We need the body of a planetary reducer, including its fixed ring gear. Datum: the mounting face, z toward the motor.

- Machine: 115 mm square seat, four M8 bolts on a 130 mm circle, 13 mm heads behind the flange.
- Front cover: male M105 × 1.5 thread to z = 11.5, then a 100 mm centring spigot with an O-ring, to z = 26.
- Planets: three, 36 teeth, module 1, 20 degrees, 22 mm wide, centred at z = 49 on a 30 mm radius. The ring has 96 teeth.
- Rear cover: joint at z = 72.5, 102 mm spigot 5.5 mm long with an O-ring, flange 125 mm across; twelve M5 × 25 screws on a 115 mm circle through 14.5 mm; a 3 mm dowel at 105 degrees, 7 mm deep.

The teeth take 264 N m at peak. Coolant mist outside. Our shop cuts internal teeth only straight and right through. 1,500 a year.

Internal teeth must be cut right through, so the bore decides the shape. The ring's roots lie on 98.5 mm; the bore is 100 mm in front and 102 mm behind, and a broach passes from end to end.

A hollow 42CrMo4 forging saves boring out a solid bar. It is turned, milled square at the flange, broached and nitrided for wear, and nickel-plated against coolant. Both cover seats are ground, because they centre the planets in the ring. Run-out grooves 3 mm wide stand at both ends of the teeth.

The ring is 23 mm wide, 0.5 mm more than the planets on each side. An M8 head on the 130 mm circle reaches in to radius 58.5, so the body is 115 mm behind the flange. A 45 degree cone then widens it to 125 mm, giving 11.5 mm of wall for the M5 threads, which are blind and 12 mm deep.

The part in build123d (millimetres):

```python
"""Housing."""

import math
from build123d import *

EDGE = 0.3  # broken edges
LEAD = 0.5  # lead-in of bores, spigots and journals
SEAL_LEAD, SEAL_FLARE = 1.2, 0.9  # 20 degree lead-in for rubber: its length, and the diameter that it adds
RELIEF_DEPTH = 0.3
DRILL_POINT = 118
TAP_DRILL = {5: 4.2, 6: 5, 8: 6.8, 12: 10.2}
CLEARANCE_HOLE = {5: 5.5, 6: 6.6, 8: 9}
MODULE, PRESSURE_ANGLE = 1, 20
SUN_TEETH = 24
PLANET_TEETH = 36
RING_TEETH = SUN_TEETH + 2 * PLANET_TEETH
ROOT_R = 0.25
GEAR_Z = 49  # middle of the gears, from the mounting face
RING_W = 23
RING_TIP_D = MODULE * (RING_TEETH - 2)
DOWEL_D = 3
DOWEL_HOLE_L = 8
FLANGE_W, FLANGE_CORNER_D, FLANGE_T = 115, 152, 10
FLANGE_BOLT, FLANGE_PCD = 8, 130  # four M8 bolts to the machine
BODY_D, GEAR_BODY_D = 115, 125
CONE_Z, CONE_L, HOUSING_L = 42, 5, 72.5
FRONT_THREAD = 105
FRONT_THREAD_L = 12
RUN_OUT_W = 3  # grooves at the ends of threads and of ground bores
CHAMBER_D, CHAMBER_Z = 100, FRONT_THREAD_L + RUN_OUT_W  # centres the front cover
RING_FROM, RING_TO = GEAR_Z - RING_W / 2, GEAR_Z + RING_W / 2
SPIGOT_D = 102  # centres the rear cover
COVER_SCREW = 5
COVER_SCREWS = 12
COVER_PCD = 115
COVER_THREAD_L, COVER_DRILL_L = 12, 15
COVER_DOWEL_ANGLE = 105
CORNER_ANGLE = 45


def polar(radius, angle):
    return radius * math.cos(math.radians(angle)), radius * math.sin(math.radians(angle))


def bolt_circle(pcd, count, start=0):
    return [polar(pcd / 2, start + 360 * k / count) for k in range(count)]


def point_length(d, angle=DRILL_POINT):
    return d / 2 / math.tan(math.radians(angle / 2))


class Round(float):
    """A corner's radius, where a plain number is its chamfer."""


def broken_corner(corners, k):
    """The (radius, z) points that stand for corner k: itself, or the two ends of its chamfer or round."""
    d, z, *size = corners[k]
    if not size:
        return [(d / 2, z)]
    sides = [Vector((other[0] - d) / 2, other[1] - z).normalized() * size[0] for other in (corners[k - 1], corners[(k + 1) % len(corners)])]
    return [(d / 2 + side.X, z + side.Y) for side in sides]


def half_section(*corners):
    """Half the section of a turned piece, from corners (diameter, z) or (diameter, z, chamfer or Round)."""
    rounds = [c for c in corners if isinstance(c[-1], Round)]
    points = [p for k, c in enumerate(corners) for p in ([(c[0] / 2, c[1])] if c in rounds else broken_corner(corners, k))]
    with BuildSketch(Plane.XZ) as section:
        with BuildLine():
            Polyline(*points, close=True)
        make_face()
        for d, z, radius in rounds:
            fillet(section.vertices().sort_by_distance((d / 2, z, 0))[0], radius)
    return section.sketch


def groove(d, floor_d, z_from, z_to):
    """Corners of a square groove in a face of diameter d."""
    return [(d, z_from), (floor_d, z_from), (floor_d, z_to), (d, z_to)]


def drill_section(d, depth):
    """A drilled hole with its point, from z = 0 down."""
    return [(d, -depth), (0, -depth - point_length(d))]


def tapped_hole(size, thread_l, drill_l):
    with BuildPart() as hole:
        revolve(half_section((0, 0), (size, 0), (size, -thread_l), (TAP_DRILL[size], -thread_l), *drill_section(TAP_DRILL[size], drill_l)), Axis.Z)
    return hole.part


def blind_hole(d, depth):
    with BuildPart() as hole:
        revolve(half_section((0, 0), (d, 0), *drill_section(d, depth)), Axis.Z)
    return hole.part


def gap_flank(teeth, inside=False, backlash=0, steps=2):
    """(radius, degrees from the gap's middle) along the involute flank of a tooth gap, from tip to root."""
    pitch_r = MODULE * teeth / 2
    base_r = pitch_r * math.cos(math.radians(PRESSURE_ANGLE))
    way = -1 if inside else 1

    def involute(r):
        angle = math.acos(min(base_r / r, 1))
        return math.tan(angle) - angle

    tip_r, root_r = pitch_r + way * 1.15 * MODULE, pitch_r - way * 1.25 * MODULE
    radii = [tip_r + (root_r - tip_r) * k / steps for k in range(steps + 1)]
    half = (math.pi * MODULE / 2 + backlash) / 2 / pitch_r
    return [(r, math.degrees(half + way * (involute(r) - involute(pitch_r)))) for r in radii]


def tooth_gaps(teeth, start, inside=False, backlash=0):
    """All gaps of a gear; the first lies at the angle start."""
    flank = gap_flank(teeth, inside, backlash, steps=6)
    left, right = ([polar(r, side * a) for r, a in flank] for side in (1, -1))
    with BuildSketch() as gap:
        with BuildLine():
            for side in (left, right):
                ThreePointArc(*side[0:5:2])
                ThreePointArc(*side[4:7])
            Line(left[0], right[0])
            Line(left[-1], right[-1])
        make_face()
        fillet(gap.vertices().group_by(Axis.X)[-1 if inside else 0], ROOT_R)
    with BuildSketch() as gaps:
        with PolarLocations(0, teeth, start):
            add(gap.sketch)
    return gaps.sketch


deeper = 2 * RELIEF_DEPTH
section = half_section(
    (FRONT_THREAD, 0), (FLANGE_CORNER_D, 0, EDGE), (FLANGE_CORNER_D, FLANGE_T, EDGE), (BODY_D, FLANGE_T),
    (BODY_D, CONE_Z), (GEAR_BODY_D, CONE_Z + CONE_L), (GEAR_BODY_D, HOUSING_L, EDGE),
    (SPIGOT_D + SEAL_FLARE, HOUSING_L), (SPIGOT_D, HOUSING_L - SEAL_LEAD), *groove(SPIGOT_D, SPIGOT_D + deeper, RING_TO + RUN_OUT_W, RING_TO)[:3],
    (RING_TIP_D, RING_TO, LEAD), (RING_TIP_D, RING_FROM), *groove(CHAMBER_D, CHAMBER_D + deeper, RING_FROM, RING_FROM - RUN_OUT_W)[1:],
    (CHAMBER_D, CHAMBER_Z + SEAL_LEAD), (CHAMBER_D + SEAL_FLARE, CHAMBER_Z), *groove(FRONT_THREAD, FRONT_THREAD + deeper, CHAMBER_Z, FRONT_THREAD_L)[1:])
ring_gaps = tooth_gaps(RING_TEETH, 180 / RING_TEETH, inside=True).moved(Pos(0, 0, RING_FROM))
thread, dowel_hole = tapped_hole(COVER_SCREW, COVER_THREAD_L, COVER_DRILL_L), blind_hole(DOWEL_D, DOWEL_HOLE_L)
with BuildPart() as housing:
    revolve(section, Axis.Z)
    with BuildSketch():  # the square of the flange
        Circle(FLANGE_CORNER_D)
        Rectangle(FLANGE_W, FLANGE_W, mode=Mode.SUBTRACT)
        with Locations(*bolt_circle(FLANGE_PCD, 4, CORNER_ANGLE)):
            Circle(CLEARANCE_HOLE[FLANGE_BOLT] / 2)
    extrude(amount=FLANGE_T, mode=Mode.SUBTRACT)
    with Locations((0, 0, HOUSING_L)):
        with PolarLocations(COVER_PCD / 2, COVER_SCREWS):
            add(thread, mode=Mode.SUBTRACT)
        with Locations(polar(COVER_PCD / 2, COVER_DOWEL_ANGLE)):
            add(dowel_hole, mode=Mode.SUBTRACT)
    extrude(ring_gaps, RING_W, dir=(0, 0, 1), mode=Mode.SUBTRACT)

result = housing.part
```
